Job: hold the rear eyes of two miniature linear servos on an aluminium deck, against their thrust.

Datum: the line through both eyes' pins, above the middle of the deck.
- Deck: 10 mm below, 1.5 mm thick, with 4 mm holes 8 mm behind the datum and 13 mm each side. M3 threads lie on the middle line, 0.5 and 10.5 mm behind.
- Servo eyes: 6 mm thick, 9 mm high, 13 mm each side of the middle. The servos' bodies, 18 mm wide and 20 mm high, begin 6 mm ahead of the datum.
- Pins: 4 mm in diameter, put in from outside, gripping 12 mm. Their 7 mm retaining clips sit on the inner side.
- Thrust: 40 N a servo in use, 100 N at peak, along the servos, both at once.
- The box's end wall is 17.5 mm behind the datum.
- Dry indoor use; 100 a year.

Both eyes share one bracket, which keeps their spacing true and halves the pieces. It is sintered in PA12: the loads are small, and 100 a year don't carry a mould.

Each eye sits in a fork 12 mm wide with a 6.4 mm slot. That leaves cheeks of 2.8 mm, and a 100 N peak presses on them with 100 / (2 x 2.8 x 4) = 4.5 MPa. The pin holes are 4.3 mm, so the pins go in without reaming.

The thrust must not depend on two screws in clearance holes. Two pegs, 3.6 mm thick and as long as the deck is thick, stand behind the eyes in line with the servos. Each takes 100 N at 10 MPa in shear. The screws hold the bracket down.

The foot between the forks is 6 mm high, which leaves 0.5 mm under the pins' retaining clips. The cheeks slope down at the back, where they carry little.

The model, in build123d:

```python
"""Rear bracket. The origin lies on the deck's top, 10 mm below the line of the pins; x points ahead along the servos, z up."""

from build123d import *

PLAY = 0.2
M3_CLEAR = 3.4
FRAME_T = 1.5
SERVO_Y = {"A": -13, "B": 13}
SERVO_H = 20
EYE_W = 6
PIN_D = 4
FORK_W = 12
BRACKET_SCREWS = (-10.5, -0.5)
BRACKET_FOOT = 6
BRACKET_PEGS = [(-8, -13), (-8, 13)]
PEG_D = 3.6
UP = (Align.CENTER, Align.CENTER, Align.MIN)
DOWN = (Align.CENTER, Align.CENTER, Align.MAX)
TO_Y = Rot(-90, 0, 0)


def peg():
    with BuildPart() as pilot:
        Cylinder(PEG_D / 2, FRAME_T, align=DOWN)
        chamfer(pilot.edges().group_by(Axis.Z)[0], 0.3)
    return pilot.part


with BuildPart() as bracket:
    with Locations((-5, 0)):
        Box(20, 2 * SERVO_Y["B"], BRACKET_FOOT, align=UP)
    for y in SERVO_Y.values():
        with BuildSketch(Plane.XZ.offset(y)) as cheek:
            Polygon((-15, 0), (5, 0), (5, 15.5), (-7, 15.5), (-15, BRACKET_FOOT), align=None)
            fillet(cheek.vertices().group_by(Axis.Y)[-1], 4)
        extrude(amount=FORK_W / 2, both=True)
    with Locations(*[(0, y, 4) for y in SERVO_Y.values()]):
        Box(11, EYE_W + 2 * PLAY, SERVO_H, align=UP, mode=Mode.SUBTRACT)
    with Locations(Pos(0, 0, SERVO_H / 2) * TO_Y):
        Hole(PIN_D / 2 + 0.15)
    with Locations(*[(x, 0) for x in BRACKET_SCREWS]):
        Hole(M3_CLEAR / 2)
    with Locations(*BRACKET_PEGS):
        add(peg())  # these take the servos' thrust

result = bracket.part
```
